This frame carries the glass of the door between airlock and workspace. Datum is the opening's centre on the wall: x toward the latch, y up, z into the workspace.

- Glass: 330 x 330 x 15 mm, far face at z = 24, then 5 mm of sponge.
- Hinges: leaves against x = -184; M4 screws at z = 17.3, y = ±92 and ±148, into clinch nuts pressed into 5.4 mm holes in the frame.
- Latch: seat at z = 31.3; M4 screws at x = 170, y = ±12.6.
- Glass retainers: M5 studs at x = ±25, y = ±177.
- Lock bolt: 10 x 7 mm, at x = 74, z = 16, comes down to y = 183.

Floor and lock case limit the height to y = ±193, nuts limit the latch side to x = 191, and the chamber's sloping front cuts across at x + y = 338. The seal pushes the glass outward with 510 N; the hinges take about half. The latch pulls its seat toward the wall with up to 313 N and toward the hinges with up to 415 N. Users look through at the tray. The gas is humid, and surfaces are wiped with disinfectant. 100 a year.

The frame must hold 510 N with supports only at the hinges and one latch. It is a shallow pan, 368 x 380 mm, folded from 2.28 mm sheet with flanges 24 mm deep.

The flanges give the stiffness. The latch pulls the middle of a 380 mm side toward the wall with 313 N: at most 313 x 380/4 = 29,700 Nmm. With its flange that side has about 360 mm³, so 83 MPa. The sideways 415 N adds at most 415 x 95/1,150 mm³ = 34 MPa. A flat strip 55 mm wide has 48 mm³, would see 620 MPa and yield.

The flanges also carry the hinge screws and a 14 x 9 mm slot for the lock bolt, with 1 to 2 mm of play on each side. They end 7.3 mm off the wall.

The upper latch corner is cut off at 45°, 40 mm along each edge, and clears the sloping front by 3 mm. A flange closes this cut too. The window of 258 x 268 mm leaves a broad border for the sponge.

Steel DC01 folds easily, and powder coating protects it from moisture. Laser and brake need no tooling at 100 a year.

CAD program (build123d, mm):

```python
"""Inner door. Origin, x and z are the brief's, but y points down here: the bolt's slot and the cut corner, at the door's top, have negative y."""

from build123d import *

STUD_HOLE = 5
M4_CLEAR = 4.5
SLOPE = 45
GLASS = 330
GLASS_T = 15
GLASS_Z = 9
TAPE_T = 5
DOOR_SHEET = 2.28
DOOR_W, DOOR_H, DOOR_T, DOOR_LIGHT, DOOR_CLIP = 368, 380, 24, (258, 268, 15), 40
DOOR_FACE = GLASS_Z + GLASS_T + TAPE_T + DOOR_SHEET
KNUCKLE_R = 5
LEAF_T = 3
HINGE_Y = 120
HINGE_HOLES = 28
PIVOT_X = 186
PIVOT_H = 12.5
LATCH_SCREWS = [(-16, -12.6), (-16, 12.6)]
BOLT_AT = (74, 16)
HIGH = (Align.CENTER, Align.CENTER, Align.MAX)
CUT, FLIP, HANDS = Mode.SUBTRACT, Rot(0, 180, 0), (1, -1)


def on(frame, points, height=0):
    return [frame * Pos(u, v, height) for u, v in points]


def grid(us, vs):
    return [(u, v) for u in us for v in vs]


def each(frames, places):
    return [frame * place for frame in frames for place in places]


def beside(points, distance):
    """A polyline moved to its left."""
    points = [Vector(p) for p in points]
    lefts = [Vector(0, 0, 1).cross(b - a).normalized() for a, b in zip(points, points[1:])]
    return [p + (m + n) * distance / (1 + m.dot(n)) for p, m, n in zip(points, lefts[:1] + lefts, lefts + lefts[-1:])]


HERE, FRONT = Location(), Rot(90, 0, 0)
HINGES = [Pos(-DOOR_W / 2 - KNUCKLE_R, s * HINGE_Y, KNUCKLE_R) for s in HANDS]
LEAF_SCREWS = [Pos(KNUCKLE_R - LEAF_T, s * HINGE_HOLES, 12.3) * Rot(0, -90, 0) for s in HANDS]
PIVOT = Pos(PIVOT_X, 0, DOOR_FACE + PIVOT_H)
PANE_CLIPS = [Rot(0, 0, a) * Pos(0, GLASS / 2 + 2, DOOR_FACE - DOOR_SHEET) * FLIP for a in (0, 180)]
CLIP_STUDS = on(HERE, grid([-25, 25], [10]))


def round_corner(sketch, point, radius):
    fillet(sketch.vertices().sort_by_distance(Vector(point))[0], radius)


def folded(plane, points, length, t, radii=None):
    """A folded sheet that lies left of the points; inside radii are one thickness unless given."""
    near, far = beside(points, 0), beside(points, t)
    with BuildPart() as sheet:
        with BuildSketch(plane) as section:
            Polygon(*near, *far[::-1], align=None)
            for i, r in enumerate(radii or [t] * (len(points) - 2), 1):
                turns_left = (near[i] - near[i - 1]).cross(near[i + 1] - near[i]).Z > 0
                round_corner(section, far[i] if turns_left else near[i], r)
                round_corner(section, near[i] if turns_left else far[i], r + t)
        extrude(amount=length)
    return sheet.part


def pan(length, width, height, t):
    """A sheet with four flanges folded up, its corners closed and relieved."""
    x, y = length / 2, width / 2
    with BuildPart() as sheet:
        add(folded(Plane.XZ.offset(2 * t - y), [(-x, height), (-x, 0), (x, 0), (x, height)], width - 4 * t, t))
        add(folded(Plane.YZ.offset(2 * t - x), [(-y, height), (-y, 0), (y, 0), (y, height)], length - 4 * t, t))
        with Locations((0, y - t / 2, height), (0, t / 2 - y, height)):
            Box(length, t, height - 2.5 * t, align=HIGH)
        with Locations((x - t / 2, 0, height), (t / 2 - x, 0, height)):
            Box(t, width - 2 * t - 0.4, height - 2.5 * t, align=HIGH)
    return sheet.part


def pierce(where, d, reach=7):
    with Locations(*where):
        Cylinder(d / 2, 2 * reach, mode=CUT)


def cut_out(where, width, height, r=0, reach=7):
    with BuildSketch(*where) as outlines:
        RectangleRounded(width, height, r) if r else Rectangle(width, height)
    extrude(outlines.sketch, reach, both=True, mode=CUT)


def trim(x, y, z):
    """Takes away what lies between these limits."""
    with Locations((x[0], y[0], z[0])):
        Box(x[1] - x[0], y[1] - y[0], z[1] - z[0], align=Align.MIN, mode=CUT)


def make_outer_door():
    with BuildPart() as door:
        add(Pos(0, 0, DOOR_FACE) * FLIP * pan(DOOR_W, DOOR_H, DOOR_T, DOOR_SHEET))
        cut_out([Pos(0, 0, DOOR_FACE)], *DOOR_LIGHT)
        pierce(each(HINGES, LEAF_SCREWS), 5.4)
        pierce(each(PANE_CLIPS, CLIP_STUDS), STUD_HOLE)
        pierce(on(PIVOT, LATCH_SCREWS, -PIVOT_H), M4_CLEAR)
    return door.part


corner = Pos((DOOR_W - DOOR_CLIP) / 2, (DOOR_CLIP - DOOR_H) / 2) * Rot(0, 0, -SLOPE)  # cut off to clear the sloping window
with BuildPart() as door:
    add(make_outer_door())
    trim((DOOR_W / 2 - DOOR_CLIP - 3.5, DOOR_W), (-DOOR_H, DOOR_CLIP + 3.5 - DOOR_H / 2), (0, DOOR_FACE))
    add(corner * folded(Plane.XZ.offset(-27), [(0, DOOR_FACE - DOOR_T), (0, DOOR_FACE), (-35, DOOR_FACE)], 54, DOOR_SHEET))
    cut_out([Pos(BOLT_AT[0], -DOOR_H / 2, BOLT_AT[1]) * FRONT], 14, 9)  # for the lock's bolt

result = door.part
```
